- One of six floats that hold up a crest in a tow cable, just ahead of a towed listening body. The crest softens the pull of the waves.
- The cable is 10 mm across with a smooth jacket. It runs through the float, which is passed on from the cable's free end and must then stay put.
- Lift in seawater: at least 90 g each.
- The closest two sit 135 mm apart, centre to centre. The cable must still bend between them.
- Towed at up to 1 m/s about 5 m down; it must survive 1 MPa.
- 36 a year.

The lift sets the volume. Closed-cell PVC foam of 150 kg/m³ stands 1 MPa and gains 0.875 g for each cubic centimetre. A bead 46 mm across and 110 mm long holds about 123 cm³ after its bore and tapers, so it lifts 107 g.

At the closest spacing, 110 mm of length leaves 25 mm of bare cable between two floats. Both ends taper over 30 mm, from 46 down to 16 mm. This gives the bending cable room beside the ends and leaves a shoulder of only 3 mm to catch weed.

The 10.4 mm bore slides over the jacket and leaves 0.2 mm all round for adhesive, which holds the float in place without a clamp. The shape is round throughout, so it is turned from block; 36 a year don't justify a foam mould.

The model, in CadQuery:

```python
"""Cable float."""

import cadquery as cq

TOW_BORE = 10.4
FLOAT_D = 46
FLOAT_L = 110
FLOAT_TAPER = 30


def half_section(*points):
    """Half the section of a turned piece, as (radius, z)."""
    return cq.Workplane("XZ").polyline(points).close()


d = FLOAT_D
length = FLOAT_L
taper = FLOAT_TAPER
bore = TOW_BORE

ends = [(bore / 2, -length / 2), (d / 2 - taper / 2, -length / 2), (d / 2, taper - length / 2)]
bead = half_section(*ends, *[(r, -z) for r, z in ends[::-1]]).revolve(360, (0, 0, 0), (0, 1, 0))

result = bead
```
